A baffle of sloping rings guards a cryopump's inlet at 50 to 80 K. It stops radiation and freezes water, but lets other gas pass. The innermost ring leaves a hole in the middle, which this part must screen. Datum: the ring's flat lip, z = 0, up being away from the inlet.

- The lip runs from radius 10 to 12. From there the ring climbs outwards at 45° to radius 26.5.
- Four copper bars, 1.5 mm thick and 90° apart, carry the baffle from above. Their lower edges offer a 45° flank from radius 6, z = 7, to radius 14, z = 15.
- Looking straight in, no gap may show.
- At least 6 mm must stay open for gas between this part and the ring.
- High vacuum, with warming to 70 °C.
- 400 a year.

The button loses its heat only through four thin bar edges, so it should conduct well and take solder: OFHC copper, 0.6 mm, spun and nickel-plated.

Its shape follows the bars. A flat of radius 4 closes the centre, and from there a 45° skirt rises to radius 13. Set with the flat at z = 5, the skirt's upper side lies along the bars' flanks from radius 6 outwards, so each bar gets a soldered seam about 10 mm long.

The rim covers the ring's 10 mm radius opening by 3 mm all round, which closes the straight view. The skirt is parallel to the ring, and the passage between them is 13 / √2 - 0.6 = 8.6 mm wide. At the lip's edge it narrows to 7.2 mm, above the 6 mm asked. The bend's inside radius is 1.5 mm, easy for soft copper of this thickness.

The model, in build123d:

```python
"""Louver button. Here z = 0 is the upper side of its flat, which sits 5 mm above the ring's lip."""

from math import cos, radians, sin
from build123d import *

CLEAR = {3: 3.4, 4: 4.5, 6: 6.6}
STATION2_PCD = 36.5
PANEL_T = 0.6
PANEL_R = 1.5
RING_PITCH = 13
BUTTON_R = 4


def polar(r, angle):
    return r * cos(radians(angle)), r * sin(radians(angle))


def circle_of(pcd, count, start=0):
    return [polar(pcd / 2, start + 360 * k / count) for k in range(count)]


STATION2_XY = circle_of(STATION2_PCD, 4, 45)
UP = (Align.CENTER, Align.CENTER, Align.MIN)


def rod(d, z0, z1, mode=Mode.ADD):
    with Locations((0, 0, z0)):
        Cylinder(d / 2, z1 - z0, align=UP, mode=mode)


def bore(d, z0, z1):
    rod(d, z0, z1, Mode.SUBTRACT)


def holes(places, d, z0, z1):
    with Locations(*places):
        bore(d, z0, z1)


def spun(line, thickness):
    """Sheet laid on the outside of a mandrel line."""
    with BuildSketch(Plane.XZ) as section:
        with BuildLine():
            add(line)
            offset(amount=thickness, side=Side.RIGHT)
        make_face()
    revolve(section.sketch, Axis.Z)


def button_line():
    return FilletPolyline((0, 0), (BUTTON_R, 0), (RING_PITCH, RING_PITCH - BUTTON_R), radius=PANEL_R)


line = button_line()
bolted = False

with BuildPart() as p:
    spun(line, PANEL_T)
    if bolted:
        holes(STATION2_XY, CLEAR[3], -PANEL_T, 0)

result = p.part
```
